A smooth 6.5 mm inductive switch lies along a flat on a gripper's aluminium housing and must be held firmly, yet slide in and out from the rear for service. The flat is 27 mm wide and 16 mm long and has two M3 threads, 5.3 mm deep and 15 mm apart across its middle; the switch runs lengthwise between them, and nothing may stand more than 12 mm above it. Some buyers fit no switch, so the holder must also bear being tightened when empty; 1,800 are needed a year, for use in coolant mist.

A smooth switch has to be clamped, so the bracket is a strap, milled from 6061 aluminium and anodised. It is 23 × 14 mm and 10.7 mm high.

The seat is 6.6 mm wide, so the switch slides while the screws are slack, and has a lead-in at the rear. It is 6.3 mm deep, 0.2 mm less than the switch, so tightening always reaches it.

One end stands on the flat as a heel. The other stays 3.3 mm above it, and its screw draws the strap down onto the switch. Two countersunk M3 screws 15 mm apart are sunk 1 mm.

Empty, the strap bends over the seat, where 4.4 mm of metal remains. At 0.3 N m a screw pulls about 500 N: 500 × 8.5 / (14 × 4.55² / 6) = 88 MPa at the worst section, 1 mm toward the heel, well within the alloy's strength.

The model, in CadQuery:

```python
"""Sensor bracket. Its foot lies on x = 0, the housing's flat."""

import cadquery as cq

EDGE = 0.5  # chamfer of the large edges
LEAD_IN = 0.3  # chamfer of small edges, bores and pins
BRACKET_W, BRACKET_H, BRACKET_T, BRACKET_CORNER_R = 23, 14, 10.7, 3
BRACKET_PITCH = 15
BRACKET_SCREW = (3, 14)
BRACKET_SCREW_SINK = 1
BRACKET_BORE_D = 6.2
BRACKET_GAP, BRACKET_NOSE_R = 3.3, 1.5  # under the clamping end, and the rounding of that underside's outer edges
SWITCH_D = 6.5
SWITCH_SEAT_D, SWITCH_LEAD = 6.6, 0.4  # it slides in while both screws are slack
SWITCH_PINCH = 0.2  # the seat is this much shallower than the switch, so the bracket bears on its heel and on the switch
SWITCH_X = SWITCH_D - SWITCH_PINCH - SWITCH_SEAT_D / 2
FLAT_HEAD = {2: (3.8, 1.3, 2.2), 2.5: (4.7, 1.5, 2.7), 3: (6, 2, 3.4)}
HEAD_RIM = 0.2  # the head's plain edge, above its cone
BRACKET_HEAD_SEAT = BRACKET_SCREW_SINK + HEAD_RIM - (BRACKET_BORE_D - FLAT_HEAD[BRACKET_SCREW[0]][0]) / 2  # where the counterbore turns into the cone

seat_r = SWITCH_SEAT_D / 2
seat = (
    cq.Workplane("XY")
    .moveTo(0, -seat_r)
    .lineTo(SWITCH_X, -seat_r)
    .threePointArc((SWITCH_X + seat_r, 0), (SWITCH_X, seat_r))
    .lineTo(0, seat_r)
    .close()
    .extrude(BRACKET_H, both=True)
)
gap = cq.Workplane("XY").rect(BRACKET_GAP, BRACKET_W, centered=False).extrude(BRACKET_H, both=True)

bracket = (
    cq.Workplane("YZ")
    .rect(BRACKET_W, BRACKET_H)
    .extrude(BRACKET_T)
    .edges("|X")
    .fillet(BRACKET_CORNER_R)
    .faces(">X")
    .edges()
    .chamfer(EDGE)
    .cut(seat)
    .cut(gap)
)
bracket = (
    bracket.edges()
    .filter(lambda e: abs(e.Center().x - BRACKET_GAP) < 0.01 and e.Center().y > seat_r + 0.01)
    .fillet(BRACKET_NOSE_R)
)

# The seat has a lead-in at the rear
lead = cq.Solid.makeCone(
    seat_r + SWITCH_LEAD,
    seat_r - SWITCH_LEAD,
    2 * SWITCH_LEAD,
    pnt=cq.Vector(SWITCH_X, 0, BRACKET_H / 2),
    dir=cq.Vector(0, 0, -1),
)
bracket = bracket.cut(cq.Workplane(obj=lead))

screws = [(-BRACKET_PITCH / 2, 0), (BRACKET_PITCH / 2, 0)]
bracket = (
    bracket.copyWorkplane(cq.Workplane("YZ", origin=(BRACKET_T, 0, 0)))
    .pushPoints(screws)
    .cskHole(BRACKET_BORE_D, BRACKET_BORE_D + LEAD_IN, 90, depth=BRACKET_HEAD_SEAT)
    .copyWorkplane(cq.Workplane("YZ", origin=(BRACKET_T - BRACKET_HEAD_SEAT, 0, 0)))
    .pushPoints(screws)
    .cskHole(FLAT_HEAD[BRACKET_SCREW[0]][2], BRACKET_BORE_D, 90)
)

result = bracket
```
